So that a jack's dust cap can't be lost, a strap has to tie it to the hose coupler. Distances run along the coupler's axis from the jack's wall.

One end goes round the coupler's neck, which is 19 mm across with its thread tape and free from 0 to 6 mm, with a 27 mm hexagon beyond. It is slipped on before the coupler is fitted. The other end sits in a groove in the cap, 24.5 mm in diameter and 2.3 mm wide, centred at 34.7 mm with the cap on. It must pass over the cap's 28.5 mm flange once, and then let the cap turn freely.

The cap unscrews and is drawn about 25 mm outward before it clears the nose. The plate under the jack lies 15.5 mm below the axis, and the strap may stand out sideways up to 50 mm from the axis. Oil, rain and cold fingers come with the job. We need 3,000 a year.

This has to stretch once and bend for years, so it is a single moulding in soft TPE, 2 mm thick along its middle and slightly thinner toward the edges.

The cap's eye has a 25 mm hole, which turns freely in the groove. A short slot, 3.5 mm wide, makes it a keyhole, so it can open over the flange. The eye is 31 mm across, as much as the plate allows. The neck's eye has a 20 mm hole and is 28 mm across; it slips over the pipe thread and its tape, and the hexagon then holds it. This hole has no slot: one reaching 25 mm from the eye's centre would make the opening about 93 mm round its edge, as much as the hexagon, so a tug on the cap could work the eye off. The plain hole is 63 mm round, and would have to stretch by half to pass the hexagon.

Between the eyes runs a strap 12 mm wide. It is moulded as a loop, so both eyes already face along the axis with the cap on. From centre to centre it measures about 97 mm, ample for drawing the cap off, and it stands out 42 mm.

The mould parts along the middle of the strap's width, with 0.6 degrees of draft each way, and side cores form the keyhole and the neck's plain hole. The edges are rounded by 0.4 mm.

The model, in CadQuery:

```python
"""Tether."""

from math import cos, radians, sin, tan
import cadquery as cq

COLLAR_TO = 18
SKIRT_H = 15.5
GROOVE_W = 2.3
STRAP_W = 12
STRAP_T = 2
STRAP_DRAFT = 0.6
STRAP_EDGE_R = 0.4
CAP_EYE_D, CAP_HOLE_D, NECK_EYE_D, NECK_HOLE_D, NECK_EYE_AT, EYE_BLEND_R = 31, 25, 28, 20, 3, 8
KEY_W, CAP_KEY_TO = 3.5, 16  # the neck's eye has no slot, so that the hexagon holds it
KNEE_AT, KNEE_R, KNEE_ANGLE, BOW_R, BOW_ANGLE = 13, 12, 34, 100, 15
SEAM_AT, SEAM_OUT = 0.25, 0.7  # fine ridge across the strap, a quarter of the way along its bow
CAP_EYE_AT = COLLAR_TO + SKIRT_H + GROOVE_W / 2


def make_tether_loop():
    """The loop with both eyes still closed. X runs along the coupler's axis, the strap stands out toward +Y."""
    knee, bow = cos(radians(KNEE_ANGLE)), cos(radians(KNEE_ANGLE + BOW_ANGLE))
    loop_r = (CAP_EYE_AT - NECK_EYE_AT - KNEE_R * (1 - knee) - BOW_R * (knee - bow)) / (1 + bow)
    far, middle = CAP_EYE_D, (CAP_EYE_AT + NECK_EYE_AT) / 2

    envelope = cq.Workplane()
    for d, way in ((CAP_EYE_D, 1), (NECK_EYE_D, -1)):
        outline = (
            cq.Workplane("YZ", origin=(middle, 0, 0))
            .circle(d / 2)
            .extrude(way * far)
            .moveTo(far, 0)
            .rect(2 * far, STRAP_W)
            .extrude(way * far)
            .edges("|X and (not >Y)")
            .fillet(EYE_BLEND_R)
        )
        envelope = outline if way == 1 else envelope.union(outline)

    # the ridge sits just outside the middle of the strap, square to the bow
    seam_angle = radians(KNEE_ANGLE + SEAM_AT * BOW_ANGLE)
    bow_x = CAP_EYE_AT - KNEE_R + (KNEE_R - BOW_R) * knee
    bow_y = KNEE_AT + (KNEE_R - BOW_R) * sin(radians(KNEE_ANGLE))
    seam_plane = cq.Plane(
        origin=(
            bow_x + (BOW_R + SEAM_OUT) * cos(seam_angle),
            bow_y + (BOW_R + SEAM_OUT) * sin(seam_angle),
            0,
        ),
        xDir=(-sin(seam_angle), cos(seam_angle), 0),
        normal=(0, 0, 1),
    )
    seam = (
        cq.Workplane(seam_plane)
        .circle(STRAP_T / 4)
        .extrude(STRAP_W / 2 - STRAP_EDGE_R, both=True, taper=STRAP_DRAFT)
    )

    path = cq.Workplane("XY").moveTo(CAP_EYE_AT, -far).lineTo(CAP_EYE_AT, KNEE_AT)
    turned = 0
    for r, angle in ((KNEE_R, KNEE_ANGLE), (BOW_R, BOW_ANGLE), (loop_r, 180 - KNEE_ANGLE - BOW_ANGLE)):
        a, b = radians(turned), radians(turned + angle)
        path = path.tangentArcPoint((r * (cos(b) - cos(a)), r * (sin(b) - sin(a))))
        turned += angle
    path = path.lineTo(NECK_EYE_AT, -far).wire()

    rim = STRAP_T / 2 - far * tan(radians(STRAP_DRAFT))
    return (
        cq.Workplane("XZ", origin=(CAP_EYE_AT, -far, 0))
        .polyline([(STRAP_T / 2, 0), (rim, far), (-rim, far), (-STRAP_T / 2, 0), (-rim, -far), (rim, -far)])
        .close()
        .sweep(path, transition="transformed")
        .intersect(envelope)
        .edges()
        .filter(lambda e: abs(e.Center().z) > STRAP_W / 2 - 0.1)
        .fillet(STRAP_EDGE_R)
        .union(seam)
    )


def keyhole(d, reach, at):
    return (
        cq.Workplane("YZ", origin=(at, 0, 0))
        .circle(d / 2)
        .extrude(STRAP_T, both=True)
        .moveTo(reach / 2, 0)
        .rect(reach, KEY_W)
        .extrude(STRAP_T, both=True)
    )


neck_hole = cq.Workplane("YZ", origin=(NECK_EYE_AT, 0, 0)).circle(NECK_HOLE_D / 2).extrude(STRAP_T, both=True)

tether = make_tether_loop()
for hole in (keyhole(CAP_HOLE_D, CAP_KEY_TO, CAP_EYE_AT), neck_hole):
    tether = tether.cut(hole)

result = tether
```
